A range's oven, which cleans itself at 450 °C, needs a roof and rear wall: 100,000 a year. From centreline, room floor and the front frame's rear face, the oven is 610 mm wide, 215 to 775 high and 523 deep. Two side dishes with 10 mm corners and 20 mm outward rims close its ends; a burner pan meets it underneath, 489 back. Through the wall, at (across, up), pass an 8 mm fan shaft (0, 520), a 44 mm lamp (−235, 725), a 4 mm probe (235, 715), 25 mm burner tubes in 26.6 mm air shutter sleeves (0, 240) and (0, 750), and 16 x 18 mm igniters (26, 240) and (−26, 750). The burner tubes are not screwed to the wall; behind them a gas valve (lower) and a jet elbow (upper) stand on ceramic posts, as does the fan motor. These three, lamp, probe, igniters, a thermostat at (−95, 660) and a fan cover take M4 screws. The upper burner hangs from the roof by another, −7 across and 82 back, and a 110 x 30 mm flue stands on it, 180 across and 484 back; it leans 36° rearward, so its foot is 37 mm deep.

Cleaning heat and fat call for enamel, so this is low-carbon steel, 0.8 mm, stamped, folded and enamelled only after all welding.

Roof and rear wall are one strip, bent to 10 mm inside to follow the side dishes' corners. It is 650 mm wide, so it laps both 20 mm rims for welding. At the bottom it turns forward by 35 mm, which puts the seam with the burner pan on the flat and not in a corner. At the front a 15 mm flange turns up against the frame.

The burners' air sleeves get 27.2 mm holes, 0.3 mm larger all round, of which the enamel on the hole's edge takes 0.1 to 0.2 mm. Shaft, lamp, probe and igniters get openings just larger than themselves. Fan cover and igniters are fixed from inside the oven, so their M4 threads sit in collars drawn rearward and the inner face stays flat. The flue's slot is 104 x 30 mm, which leaves the flue's 110 x 37 mm foot standing on the roof all round.

CAD program (CadQuery, mm):

```python
"""Cavity. Roof and rear wall; its lower edge is seam welded to the burner pan.
x = 0 is the centreline and z = 0 the room floor; y runs rearward, and y = 0 lies 294 behind the front frame's rear face."""

from math import cos, radians, sin
import cadquery as cq

T = 0.8
FRAME_T = 1
M4 = 4
CLEAR = 4.5
COLLAR_H = 1.1


def mirrored(*points):
    return [(s * x, y) for x, y in points for s in (-1, 1)]


BRACKET_HOLE = (12, 7)
FRAME_Y = -295
BODY_FRONT = FRAME_Y + FRAME_T
OVEN_W = 610
OVEN_BOTTOM = 215
OVEN_ROOF = 775
WALL_Y = 230
OVEN_R = 10
OVEN_SIDE = 20
PAN_SEAM = 195
FIRE = (25, 1)
FIRE_FRONT = -200
FIRE_RISE = 25
BAKE_Z, BROIL_Z, FAN_Z, IGNITER_X = OVEN_BOTTOM + FIRE_RISE, OVEN_ROOF - FIRE_RISE, 520, 26
FLUE = (110, 30, 1)
FLUE_X = 180
FLUE_Y = 190
COVER_SCREWS = [(117 * cos(radians(a)), 117 * sin(radians(a))) for a in (90, 210, 330)]
UNITS = {"bake igniter": ((IGNITER_X, BAKE_Z), 0, [(18, 0), (30, 0)], (17, 19, 2)), "broil igniter": ((-IGNITER_X, BROIL_Z), 180, [(18, 0), (30, 0)], (17, 19, 2)),
         "motor": ((0, FAN_Z), 0, mirrored((44, 0)), 12), "lamp": ((-235, 725), 0, mirrored((31, 0)), 45), "sensor": ((235, 715), 0, mirrored((12, 0)), 5),
         "thermostat": ((-95, 660), 0, mirrored((15, 0)), None), "safety valve": ((0, BAKE_Z), 0, [(-78, 0), (98, 0)], FIRE[0] + 2.2),
         "elbow": ((0, BROIL_Z), 0, [(90, -8), (90, 8)], FIRE[0] + 2.2)}
IGNITERS, ON_POSTS, ON_WALL = ("bake igniter", "broil igniter"), ("motor", "safety valve", "elbow"), ("lamp", "sensor", "thermostat")


def shifted(points, x, y):
    return [(u + x, v + y) for u, v in points]


def punch(plane, points, size, reach=3):
    """The solids to cut away, which reach to both sides of the plane: round holes (a diameter) or windows (width, height, corner radius)."""
    places = plane.pushPoints(points)
    if isinstance(size, tuple):
        w, h, r = size
        upright = cq.selectors.ParallelDirSelector(plane.plane.zDir)
        return places.box(w, h, 2 * reach).edges(upright).fillet(r)
    return places.circle(size / 2).extrude(reach, both=True)


def unit_screws(*names):
    points = []
    for name in names:
        (x, z), turn, screws, _ = UNITS[name]
        place = cq.Location((x, z, 0), (0, 0, 1), turn)
        points += [(place * cq.Location((u, v, 0))).toTuple()[0][:2] for u, v in screws]
    return points


z0, z1, y = OVEN_BOTTOM - T, OVEN_ROOF + T, BODY_FRONT + T
wall = cq.Workplane("XZ", origin=(0, WALL_Y, 0))
roof = cq.Workplane("XY", origin=(0, 0, z1))

# Bent sheet: the outer face from the pan seam to the front flange, then back along the inner face
R = OVEN_R + T
body = (
    cq.Workplane("YZ")
    .moveTo(PAN_SEAM, z0)
    .lineTo(WALL_Y - R, z0)
    .tangentArcPoint((WALL_Y, z0 + R), relative=False)
    .lineTo(WALL_Y, z1 - R)
    .tangentArcPoint((WALL_Y - R, z1), relative=False)
    .lineTo(y + T, z1)
    .tangentArcPoint((y, z1 + T), relative=False)
    .lineTo(y, z1 + 15)
    .lineTo(y - T, z1 + 15)
    .lineTo(y - T, z1 + T)
    .tangentArcPoint((y + T, z1 - T), relative=False)
    .lineTo(WALL_Y - R, z1 - T)
    .tangentArcPoint((WALL_Y - T, z1 - R), relative=False)
    .lineTo(WALL_Y - T, z0 + R)
    .tangentArcPoint((WALL_Y - R, z0 + T), relative=False)
    .lineTo(PAN_SEAM, z0 + T)
    .close()
    .extrude(OVEN_W / 2 + OVEN_SIDE, both=True)
)

for place, _, _, opening in UNITS.values():
    if opening:
        body = body.cut(punch(wall, [place], opening))
body = body.cut(punch(wall, unit_screws(*ON_POSTS, *ON_WALL), CLEAR))

# Tapped M4 holes, with collars drawn out of the sheet's face
wall_taps = shifted(COVER_SCREWS, 0, FAN_Z) + unit_screws(*IGNITERS)
roof_taps = [(-BRACKET_HOLE[1], FIRE_FRONT - BRACKET_HOLE[0])]
body = (
    body
    .union(wall.pushPoints(wall_taps).circle((M4 + T) / 2).extrude(-COLLAR_H))
    .union(roof.pushPoints(roof_taps).circle((M4 + T) / 2).extrude(COLLAR_H))
    .cut(punch(wall, wall_taps, M4))
    .cut(punch(roof, roof_taps, M4))
)

result = body.cut(punch(roof, [(FLUE_X, FLUE_Y)], (FLUE[0] - 6, FLUE[1], 3)))
```
